Heights are in mm above the drive cone's base, on the spin axis.

- Job: carry 24 capped microtubes at 26,000 rpm, all at 55,000 x g or more, solids gathering at the tips. Survive 31,200 rpm.
- Tubes: body 10.8, length 40, caps 13; loaded from above. Caps stay below 58.5.
- Drive: cone 19.5 to 14 over 11 high, then a 14 spigot.
- Clamp: 2.9 kN from a 23 disc spring seated at 49. The screw's O-ring grips a 14 bore.
- Lid: lands at 59.5 on a 35.5 post; M27 x 1.5 stem reaches down to 51.15, with a 30 retaining ring at 58.1 to 59.4.
- Lid rim: 133.3 outside, 125.5 inside, face at 52.35; presses a 3.5 high seal by about 17%.
- Magnets: two, 3 x 8, opposite on a 73.5 circle, from below.
- Room: 190 across.
- Steam at 121 °C, ethanol.
- 600 a year.

Twenty-four 13 mm caps need their centres at about 50 mm radius or more, so the pockets start at 50 and end at 82 mm. They lean 45°, which sends 71% of the force along the wall towards the tip.

Stress decides the material. I estimate 185 MPa at the pocket edges, or 266 at overspeed. 7075-T6 plate this thick yields at about 420, and its grain lies in the plane of spin. The body is turned and its bowl milled. The bowl's wall is square to the pockets, so an ordinary drill starts cleanly; reaming follows.

The outer skirt runs parallel to the pockets and leaves about 2 mm of wall, which takes away metal far from the axis. The post is solid with the floor, so nothing can leak round its foot, and has a 4 mm root radius.

The seal groove's floor lies at 49.5 mm. That leaves 2.85 mm under the lid's face for the 3.5 mm seal. A relief below the M27 thread lets the tool run out.

The model, in CadQuery:

```python
"""Rotor body."""

import cadquery as cq
from math import cos, radians, sin, tan

edge, lead_in, drill_point = 0.3, 0.5, 118
pockets, pocket_angle, pocket_d = 24, 45, 11
pocket_csk = pocket_d + 2 * lead_in
r_min, r_max, r_min_z = 50, 82, 43.5
lean = radians(pocket_angle)
pocket_r = r_min + pocket_d / 2 * cos(lean)
pocket_z = r_min_z + pocket_d / 2 * sin(lean)
pocket_depth = (r_max - r_min - pocket_d * cos(lean)) / sin(lean)
body_d, body_h, belly_round = 168, 59.5, 8
hub_d, hub_h, hub_round, hub_chamfer = 82, 15.5, 5, 1.3
skirt_z, skirt_round = 28, 1.5
collar_d, collar_bore, rim_round = 139, 133.6, 2
ledge_z, floor_z, floor_round = 53, 34.5, 3
groove_w, groove_z = 4.2, 49.5  # the squeezed rim seal fills 83% of it
post_d, post_root, post_round = 35.5, 4, 1.5
mouth_d, mouth_z, seat_z = 30.4, 56.2, 49
thread_d = 27
relief_d, relief_w = 28.2, 2.5
bore_d, cone_d, cone_h = 14, 19.5, 11  # fits the centrifuge's own drive cone; a film of grease keeps it from sticking
magnet_circle, magnet_hole, magnet_depth = 73.5, 3.1, 8.2
magnets = 2
groove_d = collar_bore - 2 * groove_w
collar_z = skirt_z + (body_d - collar_d) / 2 / tan(lean)
floor_r = r_min - (r_min_z - floor_z) / tan(lean)
ledge_r = r_min + (ledge_z - r_min_z) / tan(lean)
half_point = radians(drill_point / 2)
body_underside = [
    (hub_d / 2 - hub_chamfer, 0), (hub_d / 2, hub_chamfer), (hub_d / 2, hub_h, hub_round),
    (body_d / 2, hub_h, belly_round)]
body_outside = [(body_d / 2, skirt_z, skirt_round), (collar_d / 2, collar_z), (collar_d / 2, body_h, rim_round)]
body_collar = [
    (collar_bore / 2 + lead_in, body_h), (collar_bore / 2, body_h - lead_in), (collar_bore / 2, groove_z),
    (groove_d / 2, groove_z), (groove_d / 2, ledge_z - edge), (groove_d / 2 - edge, ledge_z)]
body_bowl = [(ledge_r, ledge_z), (floor_r, floor_z, floor_round)]
body_post = [(post_d / 2, floor_z, post_root), (post_d / 2, body_h, post_round)]
body_mouth = [
    (mouth_d / 2 + edge, body_h), (mouth_d / 2, body_h - edge), (mouth_d / 2, mouth_z),
    (thread_d / 2 + lead_in, mouth_z), (thread_d / 2, mouth_z - lead_in)]
body_relief = [(thread_d / 2, seat_z + relief_w), (relief_d / 2, seat_z + relief_w), (relief_d / 2, seat_z)]
body_bore = [(bore_d / 2 + lead_in, seat_z), (bore_d / 2, seat_z - 2 * lead_in), (bore_d / 2, cone_h), (cone_d / 2, 0)]


def half_section(corners):
    """A closed sketch to revolve about z."""
    points = [corner[:2] for corner in corners]
    section = cq.Sketch().polygon(points + points[:1])
    for r, z, radius in (corner for corner in corners if len(corner) == 3):
        section = section.reset().vertices(cq.selectors.NearestToPointSelector((r, z, 0))).fillet(radius)
    return section.reset()


def drilled(d, depth, countersink):
    """What a twist drill and a 90 degree countersink take out, going down from z = 0."""
    section = half_section([(0, 1), (countersink / 2 + 1, 1), (d / 2, (d - countersink) / 2),
                            (d / 2, -depth), (0, -depth - d / 2 / tan(half_point))])
    return cq.Workplane("XZ").placeSketch(section).revolve()


body = cq.Workplane("XZ").placeSketch(
    half_section(body_underside + body_outside + body_collar + body_bowl + body_post
                 + body_mouth + body_relief + body_bore)
).revolve()

pocket = (
    drilled(pocket_d, pocket_depth, pocket_csk)
    .rotate((0, 0, 0), (0, 1, 0), -pocket_angle)
    .translate((0, 0, pocket_z))
    .val()
)
body = body.cut(
    cq.Workplane("XY").polarArray(pocket_r, 0, 360, pockets).eachpoint(lambda place: pocket.moved(place))
)

magnet = drilled(magnet_hole, magnet_depth, magnet_hole + edge).rotate((0, 0, 0), (1, 0, 0), 180).val()
body = body.cut(
    cq.Workplane("XY").polarArray(magnet_circle / 2, 0, 360, magnets).eachpoint(lambda place: magnet.moved(place))
)

result = body
```
